Large belt pulley on the crank axle of an exercise bike.

- Datum: the outer face of a steel flange, 88 mm across, welded to the axle. Four M6 screws hold the pulley to it, on a 33 mm radius.
- A 22 mm collar on the axle runs 7 mm past that face and centres the pulley. A weld bead fills the corner between collar and face.
- The belt has six PJ ribs (ISO 9982). Its middle runs 2 mm outboard of the face. It must turn a 30 mm pulley eight to nine times as fast.
- A 15 x 5 mm magnet, 112 mm from the axis, passes a speed sensor whose face is 9 mm inboard of the datum.
- The cranks begin 13 mm outboard of the datum.
- Torque: 51 N m in use, 262 N m when a rider stands on a pedal.
- 20,000 a year.

A diameter of 260 mm gives a ratio of 8.7. Turning that from metal would waste most of the blank, so the pulley is moulded in PA6 with 30% glass, and two slides form the six grooves round its rim.

At 262 N m each screw carries 262 / (4 x 0.033) = 2.0 kN. If friction is ignored, that is 83 MPa of bearing pressure in the 4 mm web. This calls for the glass filling, and for wide washers under the heads.

The web's opening is about 30 mm across at the flange, which clears the weld. A 3 mm lip beyond it closes in to 22.1 mm and centres on the collar.

Twenty ribs and two rings stiffen the web on its outer side only, so the inner side stays clear for the sensor. The magnet's pocket opens flush with the rim's edge, 3 mm from the sensor.

CAD program (FreeCAD, mm):

```python
"""Pulley. z = 0 is the middle of web and belt, 2 mm outboard of the flange's outer face; +z points outboard.
SHELL_ENDS, BELT_Y and the collar's two ends count from the bike's middle plane."""

from math import radians, tan
import FreeCAD as App
import Part
from FreeCAD import Vector

SHELL_ENDS = (46, 36)
COLLAR = (22, SHELL_ENDS[1], 50)
BELT_Y = 45
PULLEY_D = 260
PULLEY_W = 16
PULLEY_WEB = 4
RIBS = 6
RIB_PITCH = 2.34
RIB_ANGLE = 40
RIB_ROOT = 2.03
GROOVE_H = 2.1
PULLEY_SCREW_R, MAGNET_R, PULLEY_BORE = 33, 112, COLLAR[0] + 0.1

Z_AXIS = Vector(0, 0, 1)


def pin(d, start, end, draft=0.6):
    """A cone of diameter d at start that narrows toward end."""
    small = d - 2 * abs(end - start) * tan(radians(draft))
    return Part.makeCone(d / 2, small / 2, abs(end - start), Vector(0, 0, start), Vector(0, 0, end - start))


def turned(corners):
    points = [Vector(x, 0, z) for x, z in corners]
    face = Part.Face(Part.makePolygon(points + points[:1]))
    return face.revolve(Vector(0, 0, 0), Z_AXIS, 360)


def ribs(r, height):
    """The grooves' corners on a rim of radius r, from the top down."""
    tip = RIB_ROOT / 2 - height * tan(radians(RIB_ANGLE / 2))
    points = []
    for k in range(RIBS):
        z = ((RIBS - 1) / 2 - k) * RIB_PITCH
        points += [(r, z + RIB_ROOT / 2), (r - height, z + tip), (r - height, z - tip), (r, z - RIB_ROOT / 2)]
    return points


r, w, web, bore, hub = PULLEY_D / 2, PULLEY_W / 2, PULLEY_WEB / 2, PULLEY_BORE / 2, COLLAR[2] - BELT_Y
rim = [(r - 5, web), (r - 4.7, w), (r, w), *ribs(r, GROOVE_H), (r, -w), (r - 4.7, -w), (r - 5, -web)]
pulley = turned([(15, -web), (14.5, web), (bore, web), (bore, hub), (17, hub), (19, web), *rim])  # the hub arches over the flange's weld

for radius in (46, 86):
    pulley = pulley.fuse(turned([(radius - 1.3, 0), (radius + 1.3, 0), (radius + 1, w - 1), (radius - 1, w - 1)]))

foot = 2.6 / 2
top = foot - (w - 2) * tan(radians(1))
section = [Vector(46, y, z) for y, z in ((-foot, 0), (foot, 0), (top, w - 2), (-top, w - 2))]
spoke = Part.Face(Part.makePolygon(section + section[:1])).extrude(Vector(80, 0, 0))
spokes = [spoke.rotated(Vector(0, 0, 0), Z_AXIS, k * 360 / 20) for k in range(20)]
pulley = pulley.fuse(spokes)

magnet = Part.makeCylinder(7.5, 5, Vector(MAGNET_R, 0, -w))
pulley = pulley.fuse(pin(20, 0, -w).translated(Vector(MAGNET_R, 0, 0))).cut(magnet)

screw = Part.makeCylinder(3.2, 2 * w, Vector(PULLEY_SCREW_R, 0, -w))
screws = [screw.rotated(Vector(0, 0, 0), Z_AXIS, 45 + k * 90) for k in range(4)]
pulley = pulley.cut(screws)

result = pulley
Part.show(result)
```
